- Job: one of two parallel rods that carry a cutting torch up and down on a plasma gantry.
- Datum: underside of the lower guide block, z = 0. Two guide blocks lie between z = 0 and 188, each with a 16 mm ball bushing per rod, 148 mm apart.
- Above: a crosshead with a 20 mm buffer beneath it, which meets z = 188 at the bottom of a 220 mm stroke.
- Below: the torch holder. Keep at least 45 mm free between it and z = 0 at the top of the stroke.
- Both have a 16 mm seat, 10 mm deep, then a 9 mm hole through 15 mm of metal.
- Load: 80 N, 236 mm to the side of the rod pair's centre.
- Spatter and dust; a scraper wipes the rod.
- 80 a year.

Ball bushings run directly on the rod, so it needs a hard, ground surface. Hardened 16 mm shafting comes that way and only has to be cut off, faced and tapped.

The length adds up from the neighbours: 188 mm of guide blocks, 20 mm of buffer, 220 mm of stroke, 52 mm free below and two 10 mm seats make 500 mm.

An M8 thread in each end, 18 mm deep, takes a screw through the 9 mm hole and pulls the rod's face against the floor of its seat. No cross hole weakens the running surface. The 0.8 mm chamfers lead the rod through the bushings and the scraper.

The load's moment is 80 x 0.236 = 19 N m. If one rod took all of it at its tapped end, the stress would be about 50 MPa. A film of oil keeps off rust.

CAD program (CadQuery, mm):

```python
"""Lifter rod. Here z = 0 is its lower end, which at the top of the stroke lies 62 below the brief's datum."""

import cadquery as cq

ROD_D = 16
ROD_LENGTH = 500
ROD_CHAMFER = 0.8
COARSE = {3: 0.5, 4: 0.7, 5: 0.8, 6: 1, 8: 1.25, 10: 1.5, 12: 1.75, 16: 2}


def blind_thread(body, face, m, depth):
    """A tapped hole, with the core drilled three pitches deeper."""
    core_d = round(m - COARSE[m] + 0.01, 1)
    return body.faces(face).workplane().cboreHole(core_d, m, depth, depth + 3 * COARSE[m])


rod = cq.Workplane("XY").circle(ROD_D / 2).extrude(ROD_LENGTH)
rod = rod.edges("%CIRCLE").chamfer(ROD_CHAMFER)
rod = blind_thread(rod, "<Z", 8, 18)
rod = blind_thread(rod, ">Z", 8, 18)

result = rod
```
